Shaft for the knee of a walking leg. Datum: middle of the shaft, z along it.

The shank is a 40 mm square tube with a reamed 18 mm hole; shaft and shank turn together. An M6 set screw comes down the shank onto the shaft's middle. On each side a 6202 bearing (15 × 35 × 11) sits in the thigh's fork, with its inner ring starting at z = ±21. The shaft goes through fork and shank first, and the bearings follow from outside.

At one end a rubber sleeve, 9 mm across and 10 mm long, is pushed in to drive an angle sensor.

Loads: up to 2.7 kN square to the shaft, from the foot and the leg's rod together, and a tilting moment of 112 N·m that the two bearings must take between them. Six a year.

The tilting moment governs. Bearing centres are 53 mm apart, so it gives 112 / 0.053 = 2.1 kN at each. Adding half the 2.7 kN makes about 3.5 kN.

The weakest place is the journal's root at the sensor end, 15 mm outside and 9 mm hollow. There 3.5 kN × 5.5 mm on a section modulus of 288 mm³ gives about 67 MPa, little for 42CrMo4. Steel also suits the ground bearing seats.

I turn it from both ends and grind it. The middle is 17.98 mm in diameter and 42 mm long, so its shoulders locate the inner rings and leave 1 mm on each side of the shank. The journals are 11 mm long, which makes 64 mm overall.

A flat, 1 mm deep and 10 mm long, takes the set screw and fixes the angle. The sleeve's hole is 11 mm deep.

The model, in build123d:

```python
"""Knee shaft."""

from build123d import *

LEAD_IN = 0.5
SLIP = 0.02
POT_SLEEVE = (9, 10)
KNEE_BEARING = (15, 35, 11)
KNEE_SHAFT = 18
KNEE_GAP = 42
X, Y, Z = Vector(1, 0, 0), Vector(0, 1, 0), Vector(0, 0, 1)
DOWN = (Align.CENTER, Align.CENTER, Align.MAX)


def at(x, y, z, way=Z, side=None):
    """A place whose z looks along way, and whose x along side."""
    return Location(Plane((x, y, z), side or (Y if abs(way.X) > 0.9 else X), way))


def drill(places, d, depth):
    with Locations(*places):
        Cylinder(d / 2, depth, align=DOWN, mode=Mode.SUBTRACT)


def block(x0, x1, y0, y1, z0, z1, mode=Mode.ADD):
    with Locations(((x0 + x1) / 2, (y0 + y1) / 2, (z0 + z1) / 2)):
        Box(abs(x1 - x0), abs(y1 - y0), abs(z1 - z0), mode=mode)


def stepped(z, outside, inside=((0, 0),), edge=LEAD_IN):
    """The half section of a round piece from z upward: steps of (diameter, length), with the outer corners chamfered."""
    top, sides = z + sum(length for _, length in outside), []
    for steps in (outside, inside):
        points, level = [], z
        for k, (d, length) in enumerate(steps, 1):
            points += [Vector(d / 2, level), Vector(d / 2, level := top if k == len(steps) else level + length)]
        sides.append(points)
    corners, outline = sides[0] + sides[1][::-1], []
    for a, b, c in zip(corners[-1:] + corners, corners, corners[1:] + corners[:1]):
        broken = edge and b.X and (b - a).cross(c - b).Z > 0 and min((a - b).length, (c - b).length) > 2.5 * edge
        outline += [b + (a - b).normalized() * edge, b + (c - b).normalized() * edge] if broken else [b]
    with BuildSketch(Plane.XZ) as half:
        Polygon(*outline, align=None)
    return half.sketch


def joint_shaft(d, length, bearing):
    """A shaft with a journal at each end, a flat for its set screw and a hole for the potentiometer's sleeve."""
    revolve(stepped(-length / 2 - bearing[2], [(bearing[0], bearing[2]), (d - SLIP, length), (bearing[0], bearing[2])]))
    block(d / 2 - 1, d, -d, d, -5, 5, Mode.SUBTRACT)
    drill([at(0, 0, length / 2 + bearing[2])], POT_SLEEVE[0], POT_SLEEVE[1] + 1)


with BuildPart() as part:
    joint_shaft(KNEE_SHAFT, KNEE_GAP, KNEE_BEARING)

result = part.part
```
